This wall closes the front of a robot's electronics bay, lets 28 m³/h of cooling air in, the free flow of the 60 × 60 × 15 mm axial fan at the bay's rear, and keeps fingers out. Heights count from the tray it stands on and x from the middle, to the right seen from the front: a cross bar lies against its front from 113 to 138 mm up, with M4 threads at x = ±60, height 125.5, and the tray has M4 threads at x = ±85, 13 mm behind the wall's front face. A 42 mm motor passes through at x = 30, height 69, rubber cable glands for 35 mm holes sit at x = -72, height 67 and x = 84, height 71, the bay's side panels are 240 mm apart, and one wall a year is needed, for dusty air and light cable pull.

Screws at the top and at the foot hold the wall, so 2 mm sheet is stiff enough for the pull of the cables. I choose 5052-H32 because it takes a tight bend, here 2 mm inside, without cracking. One bend makes a 20 mm foot that points back into the bay over the tray's threads.

The wall is 138 mm high and 238 mm wide, which leaves 1 mm to each side panel. The motor gets a 46 mm hole, 2 mm clear all round, so it can't rub.

Air enters through 27 upright slots, 5 × 22 mm at 8 mm pitch, too narrow for a finger. Together they open about 2800 mm², so 28 m³/h passes at roughly 2.8 m/s, which takes 13 Pa. Nine slots at 12 mm pitch would open only about 940 mm² and take about 110 Pa, or 50 Pa with the gaps round the motor and at the wall's sides. A fan of this size builds up only some 40 Pa, so they would let in roughly 16 m³/h at best.

The present fan gives its 28 m³/h only against no pressure at all; through this wall it would draw about 23 m³/h with a free outlet. The outlet isn't free: its two grilles, in the rear wall and on the fan, have about 1340 mm² of slots each, but the fan's hub covers a third of that. The 900 mm² left open by the same sum take up to 124 Pa in each grille. So I ask the outlet's designer for a fan that still gives 28 m³/h against 260 Pa, or for wider grilles and a fan to match. Until then the bay gets less air than it needs.

The slots start 13 mm up, clear of the bend, and end 11 mm below the motor's hole. All openings are cut in the flat blank.

CAD program (build123d, mm):

```python
"""Bulkhead."""

from functools import cache
from typing import NamedTuple
from build123d import *

CLEAR = {2.5: 2.9, 3: 3.4, 4: 4.5, 5: 5.5, 6: 6.6, 8: 9, 10: 11}  # clearance holes, ISO 273
AXLE_Z = 120
HULL_H = 150
DECK_Z = AXLE_Z + HULL_H / 2
DECK_T = 5
TRAY_T = 2
WALL_T = 2
BAY_Z = 335  # underside of rails and lids
BAR = 25
LID_SCREW_X = 85
WALL_SCREW_X = 60
WALL_FOOT, WALL_HALF, WALL_BEND = 20, 119, 2  # bulkhead and rear wall
HARNESS_HOLES, GROMMET_HOLE = ((-72, 264), (84, 268)), 35  # x and z of the cable holes; this z is 197 more than the height above the tray


class Gearbox(NamedTuple):
    """A catalogue worm gearbox: the output turns about z, the worm lies along x at y = centres."""
    centres: float
    foot: float  # from the output to the foot and to both ends
    top: float
    half: float  # half the width
    hub_half: float
    hub: float
    bore: float
    key: float
    spigot: float
    pcd: float  # four M6 on each side
    reach: float  # from the output to the motor flange
    flange: float
    pattern: float
    screw: float
    pilot: float
    cap: float
    ratio: int
    clutch: float = 0  # how far the springs and the ring nut of a slip clutch stand out


class Motor(NamedTuple):
    """A planetary gear motor: its face lies on z = 0 and its shaft points to +z."""
    d: float
    head: float
    can: float
    brake: float
    encoder: float
    shaft: float
    out: float
    boss: float
    pcd: float
    screw: float
    key: tuple = ()  # width, middle and length; without one the shaft has a flat


ARM_BOX = Gearbox(30, 40, 57, 28, 31.5, 25, 14, 5, 55, 65, 55, 54, 43, 4, 44, 30, 40)
ARM_MOTOR = Motor(42, 50, 67, 0, 20, 8, 22, 25, 32, 4)
PEDESTAL = (146, 100, 38)
DOWN = (Align.CENTER, Align.CENTER, Align.MAX)
WALL_H = BAY_Z - DECK_Z - TRAY_T
TURRET_Z = DECK_Z + DECK_T + PEDESTAL[2] + ARM_BOX.half  # the turret gearbox's middle


def facing(origin, normal, x_dir=None):
    """The place on a face at origin, with its z along the face's normal."""
    return Plane(origin=origin, x_dir=x_dir, z_dir=normal).location


def drilled(spots, d, depth):
    with Locations(list(spots)):
        Cylinder(d / 2, depth, align=DOWN, mode=Mode.SUBTRACT)


def bent_angle(height, half):
    """Adds a wall on y = 0 whose foot points to +y."""
    with BuildSketch(Plane.YZ) as side:
        Polygon((0, 0), (WALL_FOOT, 0), (WALL_FOOT, WALL_T), (WALL_T, WALL_T), (WALL_T, height), (0, height), align=None)
        fillet(side.vertices().sort_by_distance((WALL_T, WALL_T, 0))[0], WALL_BEND)
        fillet(side.vertices().sort_by_distance((0, 0, 0))[0], WALL_BEND + WALL_T)
    extrude(side.sketch, amount=half, both=True)


def bay_wall(openings):
    """openings is a sketch in x and height."""
    with BuildPart() as wall:
        bent_angle(WALL_H, WALL_HALF)
        extrude(Plane.XZ * openings, amount=WALL_T, dir=(0, 1, 0), mode=Mode.SUBTRACT)
        drilled([facing((x, 0, WALL_H - BAR / 2), (0, -1, 0)) for x in (-WALL_SCREW_X, WALL_SCREW_X)], CLEAR[4], WALL_T)
        drilled([Pos(x, WALL_FOOT - 7, WALL_T) for x in (-LID_SCREW_X, LID_SCREW_X)], CLEAR[4], WALL_T)
    return wall.part


@cache
def make_bulkhead():
    base = DECK_Z + TRAY_T
    with BuildSketch() as openings:
        with Locations((ARM_BOX.centres, TURRET_Z - base)):
            Circle(ARM_MOTOR.d / 2 + 2)
        with Locations([(x, z - base) for x, z in HARNESS_HOLES]):
            Circle(GROMMET_HOLE / 2)
        with GridLocations(8, 0, 27, 1), Locations((0, 24)):  # air inlet, about 2800 mm2 for 28 m3/h
            SlotOverall(22, 5, rotation=90)
    return bay_wall(openings.sketch)


result = make_bulkhead()
```
